Inside a pump's gear case, a disc on one shaft must pick up oil and throw it upward, where a fixed scoop catches it for the bearings.

Datum: the shaft's axis, and the end face of the spacer that the disc rests on, z = 0.

- The shaft is 32 in diameter, with a slot 5 wide whose floor lies 12.5 from the axis.
- A gear boss of 50 diameter clamps the disc from z = 2.
- Still oil stands 56 below the axis; the case wall is at radius 89.
- Between z = 0 and 2, the scoop comes no nearer than radius 76.
- Fixed screw heads end at z = -1.9. A turning flange on the next shaft starts at z = 5 and overlaps the disc's path.
- Speed 2900 rpm; vacuum oil, up to 100 °C. 300 a year.

The stack leaves exactly 2 mm, and parts run close on both sides, so this is a flat disc of 2 mm sheet with nothing bent out of it. Plain DC01 will do, since it always runs in oil. Laser cutting makes the whole outline at once, and tumbling takes off the burrs.

A radius of 70 dips 14 into the still oil, and stays 6 clear of the scoop and 19 clear of the wall. Eight notches, 8 wide and 10 deep, give the rim edges that carry oil up. They are shallower than the dip, so they fill at each pass.

The bore is 32.2 for an easy fit. A tab 4.8 wide reaches in to radius 12.8, 0.3 above the slot's floor, and makes the disc turn with the shaft even if the clamping slackens.

The model, in FreeCAD:

```python
"""Gear slinger. It runs between the bearings and the gears, under the scoop."""

import FreeCAD as App
import Part
from FreeCAD import Vector

GEAR_SEAT = 32
SLINGER_R, SLINGER_T, SLINGER_NOTCHES, SLINGER_NOTCH = 70, 2, 8, (10, 8)
TAB_W = 5
TAB_R = 12.8
TAB_PLAY = 0.2
r = SLINGER_R
t = SLINGER_T
notches = SLINGER_NOTCHES
notch = SLINGER_NOTCH
start = 0
seat = GEAR_SEAT

disc = Part.makeCylinder(r, t)
bore = Part.makeCylinder((seat + TAB_PLAY) / 2, t)

tab_w = TAB_W - TAB_PLAY
tab = Part.makeBox(seat - 2 * TAB_R, tab_w, t, Vector(TAB_R, -tab_w / 2, 0))

slot = Part.makeBox(2 * notch[0], notch[1], t, Vector(r - notch[0], -notch[1] / 2, 0))
slots = [
    slot.rotated(Vector(0, 0, 0), Vector(0, 0, 1), start + i * 360 / notches)
    for i in range(notches)
]

result = disc.cut(bore).fuse(tab).cut(slots).removeSplitter()
Part.show(result)
```
